- Carries a servo motor and lets it slide to tension a toothed belt.
- Datum: the motor axis in its nominal place, on the flat top of the belt housing; +y points away from the driven pulley.
- Motor: 180 mm spigot, 18 mm flange, four M12 × 35 screws on 215 mm at 45°.
- Housing: M10 screws at x = ±107, y = ±45.
- Travel: 14 mm towards the driven pulley, 4 mm away.
- Two M8 × 45 screws at x = ±62, 10 mm above the housing, pull outward through 10 mm lugs whose back faces are at y = 120.9.
- Room: 243 mm between the side walls; a fixed lid's edge at y = −115.1.
- Belt pull: 2.7 kN at peak.
- In a dry, closed box at up to 70 °C. 72 a year.

The belt's travel and the fixed edges round the motor set this plate's outline. It is milled from 20 mm 6061 aluminium, 236 × 212 mm, and left unpainted.

The back edge is at −100 mm, which leaves 1.1 mm to the lid with the motor fully in. The front edge is at +112 mm and keeps 4.9 mm from the lugs with it fully out. Four slots, 11 mm wide with 18 mm between end centres, give the whole travel. They sit 5 mm forward of the screws' nominal places, because the travel is uneven.

The M12 screws find 17 mm of thread under the motor flange. Two M8 threads run 32 mm into the front edge at half thickness; the draw screws reach 30.1 mm at most. Each carries 1.35 kN of the belt's pull, and together they keep the plate square.

CAD program (build123d, mm):

```python
"""Tension plate."""

import math
from build123d import *

PITCH = {3: 0.5, 4: 0.7, 5: 0.8, 6: 1, 8: 1.25, 10: 1.5, 12: 1.75, 16: 2, 20: 2.5}
CORE = {3: 2.5, 4: 3.3, 5: 4.2, 6: 5, 8: 6.8, 10: 8.5, 12: 10.2, 16: 14, 20: 17.5}
CLEAR = {3: 3.4, 4: 4.5, 5: 5.5, 6: 6.6, 8: 9, 10: 11, 12: 13.5, 16: 17.5, 20: 22}
HIGH = (Align.CENTER, Align.CENTER, Align.MAX)


def sin(angle):
    return math.sin(math.radians(angle))


def cos(angle):
    return math.cos(math.radians(angle))


def on_circle(d, angles, centre=(0, 0)):
    return [(centre[0] + d / 2 * cos(a), centre[1] + d / 2 * sin(a)) for a in angles]


def both_sides(points):
    return [(side * x, y) for x, y in points for side in ((1, -1) if x else (1,))]


def facing(point, way):
    return Plane(point, z_dir=way).location


def drilled(d, thread):
    """How deep the core hole goes for a blind thread."""
    return thread + math.ceil(3 * PITCH[d])


def tapped(d, thread):
    """A blind tapped hole at each open location."""
    Cylinder(d / 2, thread, align=HIGH, mode=Mode.SUBTRACT)
    Cylinder(CORE[d] / 2, drilled(d, thread), align=HIGH, mode=Mode.SUBTRACT)


HOUSING_R = 120
HOUSING_WALL = 26
WALL_MIDDLE = HOUSING_R - HOUSING_WALL / 2
SLIDE_W, SLIDE_BACK, SLIDE_FRONT, SLIDE_T = 236, 100, 112, 20  # the motor's tension plate, which slides on the housing's walls
SLIDE_SCREWS, SLIDE_IN, SLIDE_OUT = both_sides([(WALL_MIDDLE, -45), (WALL_MIDDLE, 45)]), 14, 4  # 11 inward lets the belt over the pulley's flange
SLIDE_SLOTS = [(x, y + (SLIDE_IN - SLIDE_OUT) / 2) for x, y in SLIDE_SCREWS]
DRAW_X, DRAW_THREAD = 62, 32  # two fully threaded screws behind the front panel draw the plate out against the belt's 2.7 kN and hold it square
MOTOR_SPIGOT = 180
MOTOR_SCREWS = on_circle(215, (45, 135, 225, 315))
DRAW_TAPS = [facing((side * DRAW_X, SLIDE_FRONT, SLIDE_T / 2), (0, 1, 0)) for side in (1, -1)]

with BuildPart() as plate:
    with BuildSketch():
        with Locations((0, (SLIDE_FRONT - SLIDE_BACK) / 2)):
            RectangleRounded(SLIDE_W, SLIDE_BACK + SLIDE_FRONT, 8)
        with Locations(*SLIDE_SLOTS):
            SlotCenterToCenter(SLIDE_IN + SLIDE_OUT, CLEAR[10], rotation=90, mode=Mode.SUBTRACT)
    extrude(amount=SLIDE_T)
    with Locations((0, 0, SLIDE_T)):
        CounterSinkHole(MOTOR_SPIGOT / 2, MOTOR_SPIGOT / 2 + 0.5, None, 90)
    with Locations(*MOTOR_SCREWS):
        Hole(12 / 2)
    with Locations(*DRAW_TAPS):
        tapped(8, DRAW_THREAD)

result = plate.part
```
